On the right of a worn lifting frame, an aluminium shoulder plate ends in an upright edge that passes close to the wearer's shoulder blade whenever he raises his arm; this part pads that edge. The plate's wearer side is flat and its end is 43 mm high; from the lower corner of that end, two M3 threads lie 5.5 mm in from the edge, 23 and 36 mm up. The shoulder's width can be set over 22 mm; at the widest, the cap of a pivot pin hangs over this end, down to 44.8 mm above the same corner and no nearer the wearer than 9 mm behind the flat side. Guard and screw heads may stand at most 6 mm proud of the flat side, should take a knock of 100 N, and see sweat and mortar dust, at 150 parts a year.

A bare metal corner beside a moving shoulder blade is what has to go. The guard is a hook in plan: a 6 mm thick wall covers the 14 mm of the plate's end nearest the wearer, and a 3 mm lip reaches 10 mm over the flat side to the two screws. The outer corner toward the wearer has a 5 mm radius.

It is 54 mm high, so it runs past the plate's end above and below and leaves no corner bare on the wearer's side. Its top stands 46 mm above the plate's lower corner, where a wall of full depth would foul the pin's cap by up to 1.2 mm and block about the last 7 mm of the width setting. So the top 3 mm of the wall reach only 7 mm behind the flat side, not 14; that clears the cap by 1.8 mm below and 2 mm beside it. A 100 N knock spread on the 16 by 54 mm face is only about 0.1 MPa.

I print it in PA12 powder. At 150 a year of this hand, a mould would not pay. The M3 button heads stand 1.7 mm above the lip, 4.7 mm in all. That is inside the limit. Three shallow scallops run across the end.

The part in CadQuery (millimetres):

```python
"""Wing guard right."""

import cadquery as cq

CLEAR = {3: 3.4}
WEB_Y = (20, 26)
ANCHOR_SCREWS = [(-137.5, 31), (-137.5, 44)]


def make_wing_guard():
    """Pads the end of the shoulder plate (the wing) where it passes the wearer's shoulder blade.

    Drawn for the left and mirrored below. y points to the wearer and z up; the plate's end lies at x = -143,
    its flat side at y = 26 and the end's lower corner at z = 8.
    """
    end = -143
    part = (
        cq.Workplane("XY")
        .polyline([
            (end, 12),
            (end, WEB_Y[1]),
            (end + 10, WEB_Y[1]),
            (end + 10, WEB_Y[1] + 3),
            (end - 6, WEB_Y[1] + 3),
            (end - 6, 12),
        ])
        .close()
        .extrude(54)
        .edges("|Z and >X and >Y").fillet(1)
        .edges("|Z and <X and >Y").fillet(5)
        .edges("|Z and <X and <Y").fillet(3)
    )
    grooves = (
        cq.Workplane("XZ", origin=(0, 10, 0))
        .pushPoints([(end - 7, z) for z in (14, 27, 40)])
        .circle(3)
        .extrude(-22)
    )
    # clears the pivot pin's cap at the widest setting
    cap = cq.Workplane("XY").box(8, WEB_Y[1] - 18, 4, centered=False).translate((end - 7, 11, 51))
    screws = (
        cq.Workplane("XZ", origin=(0, WEB_Y[1], 0))
        .pushPoints(ANCHOR_SCREWS)
        .circle(CLEAR[3] / 2)
        .extrude(-3)
    )
    return part.cut(grooves).cut(cap).cut(screws)


piece = make_wing_guard()

result = piece.mirror("YZ")
```
